One sheet of the iron stack that guides the alternating flux in a servo motor. The finished stack is 160 mm long. Datum: the shaft's axis, angles counted from +x.

- Rotor: 70.6 across, eight poles, 2,000 rpm, about 0.9 T in the gap.
- Twelve coils, one on each tooth, 120 turns of 0.63 wire, needle wound from the bore; tooth centres at 0°, 30° and so on.
- Slot liners: aramid paper laminate, 0.25 thick, on the iron all round; they fold in under the tooth tips at radius 0.5.
- Housing: aluminium seat of 122 bore; the stack is shrunk in by 0.1.
- Two pins, 6 across, stand inward from the housing at 270°, tips at radius 59. They carry 84 N m when the fit is lost in heat.
- The sheets are joined by weld seams on the outside, which must not stand proud.
- The whole frame can shed only about 255 W.
- 1,280,000 a year.

At 2,000 rpm eight poles give 133 Hz, and with so little cooling the iron loss decides the material: insulated M400-50A, 0.5 thick. At this number a compound die cuts slots, bore and outline in one stroke, which keeps them true to each other.

The 72 bore leaves 0.7 mm round the rotor. Each tooth is 10 wide and collects the flux of an 18.85 mm pitch, so it runs at 0.9 × 18.85/10 = 1.7 T. The yoke is about 7 mm at the slot corners. Slots open to the bore by 3 mm, the way in for the needle, and widen behind the tooth tips.

The outside is 122.1, ground as a stack for the shrink fit. Six round grooves take the weld seams below the surface. The keyway, 6.1 wide and reaching in to radius 58.8, sits behind a tooth, where no slot thins the yoke. Between its corners and the two nearest slot corners 5.8 mm of iron is left, the narrowest place of the yoke.

CAD program (build123d, mm):

```python
"""Stator lamination."""

import math
from build123d import *

STOP_PIN_D = 6
STOP_PIN_L = 10
STOP_PIN_TIP = 59
STOP_PIN_ANGLE = 270
STATOR_SHEET_T = 0.5
STATOR_D, STATOR_SHRINK, STATOR_BORE, STOP_NOTCH_PLAY = 122, 0.1, 72, 0.1
TEETH, TOOTH_W, SLOT_MOUTH, SLOT_LIP, SLOT_TOP, SLOT_BOTTOM, SLOT_CORNER = 12, 10, 3, 37.3, 38.5, 53.5, 1
TOOTH_ANGLE = 360 / TEETH
SEAM_GROOVES, SEAM_GROOVE_D = 6, 3
LINER_FOLD = 0.5


def lean(height, degrees):
    return height * math.tan(math.radians(degrees))


def half_section(*corners, plane=Plane.XZ):
    """A closed outline through (x, y) or (x, y, corner radius) in its plane."""
    with BuildSketch(plane) as section:
        Polygon(*[corner[:2] for corner in corners], align=None)
        for corner in corners:
            if len(corner) == 3:
                fillet(section.vertices().sort_by_distance((*corner[:2], 0))[0], corner[2])
    return section.sketch


def slot_flank(radius, inset=0.0):
    """Half the width of a slot at that distance along its centre line."""
    return lean(radius, TOOTH_ANGLE / 2) - (TOOTH_W / 2 + inset) / math.cos(math.radians(TOOTH_ANGLE / 2))


def both_sides(side):
    return [(x, -y, *r) for x, y, *r in side] + side[::-1]


def slot_corners():
    """One slot about +x, open toward the bore."""
    side = [(STATOR_BORE / 2 - 2, SLOT_MOUTH / 2), (SLOT_LIP, SLOT_MOUTH / 2), (SLOT_TOP, slot_flank(SLOT_TOP), LINER_FOLD),
            (SLOT_BOTTOM, slot_flank(SLOT_BOTTOM), SLOT_CORNER)]
    return both_sides(side)


def stator_outline(outer_d, bore):
    slot = half_section(*slot_corners(), plane=Plane.XY)
    with BuildSketch() as outline:
        Circle(outer_d / 2)
        Circle(bore / 2, mode=Mode.SUBTRACT)
        with PolarLocations(0, TEETH, TOOTH_ANGLE / 2):
            add(slot, mode=Mode.SUBTRACT)
    return outline.sketch


stock = 0

with BuildPart() as sheet:
    extrude(stator_outline(STATOR_D + STATOR_SHRINK + 2 * stock, STATOR_BORE), amount=STATOR_SHEET_T)
    # Grooves for the seams that weld the stack
    with PolarLocations(STATOR_D / 2, SEAM_GROOVES):
        Hole(SEAM_GROOVE_D / 2)
    # Keyway for the tube's two stop pins, behind a tooth
    with BuildSketch():
        with PolarLocations(STOP_PIN_TIP - 0.2, 1, STOP_PIN_ANGLE):
            RectangleRounded(STOP_PIN_L, STOP_PIN_D + STOP_NOTCH_PLAY, 0.3, align=(Align.MIN, Align.CENTER))
    extrude(amount=STATOR_SHEET_T, mode=Mode.SUBTRACT)

result = sheet.part
```
